Where a 5.2 mm round cable leaves the hollow shaft of a conveyor roller, dust and splashes must not follow it inside. The shaft's end face is 9 mm across and its bore 7 mm, with a 0.5 mm chamfer at the mouth and, 4 to 6 mm in from that face, a groove 8 mm in diameter. The seal is slid along the cable and pushed in by hand after the cable has been threaded, a washer and an M12 nut must still pass over it, a separate stop takes any pull on the cable, and the yearly need is 50,000 pieces for use at 0 to 40 °C.

Nothing pulls on this part, so it only has to fill a ring-shaped gap and stay there. Compression-moulded NBR does both in one piece.

The gap between cable and bore is (7 - 5.2) / 2 = 0.9 mm. The sleeve is 7.25 mm outside and 4.95 mm inside, a free wall of 1.15 mm, so the rubber is squeezed by 22 % and presses on both surfaces.

At its inner end a barb 8 mm across drops into the shaft's groove. It tapers to 6.5 mm at the tip, which leads it into the bore, and its square back resists coming out.

The head is 9 mm across, the same as the shaft's end face. It stops the sleeve at the right depth and lets washer and nut pass. It is 2 mm long and tapers outward to 7.5 mm.

The part in build123d (millimetres):

```python
"""Cable sleeve."""

import math
from build123d import *

AXLE_TIP_D = 9
AXLE_BORE = 7
CABLE_D = 5.2
SLEEVE_HEAD, SLEEVE_L, SLEEVE_SQUEEZE = 2, 6, 0.25  # its wall is squeezed by 22%
BARB_D, BARB_L = 8, 2  # on the sleeve, in a groove of the bore
CUT = Mode.SUBTRACT


def rod(d, start, end, draft=0, mode=Mode.ADD):
    """A round length of the piece in hand; with draft it narrows from start to end."""
    end_r = d / 2 - abs(end - start) * math.tan(math.radians(draft))
    with BuildSketch(Plane.XZ) as half:
        Polygon((0, start), (d / 2, start), (end_r, end), (0, end), align=None)
    revolve(half.sketch, mode=mode)


with BuildPart() as sleeve:
    rod(AXLE_TIP_D, 0, -SLEEVE_HEAD, 20)
    rod(AXLE_BORE + SLEEVE_SQUEEZE, 0, SLEEVE_L - BARB_L)
    rod(BARB_D, SLEEVE_L - BARB_L, SLEEVE_L, 20)
    rod(CABLE_D - SLEEVE_SQUEEZE, -SLEEVE_HEAD, SLEEVE_L, mode=CUT)

result = sleeve.part
```
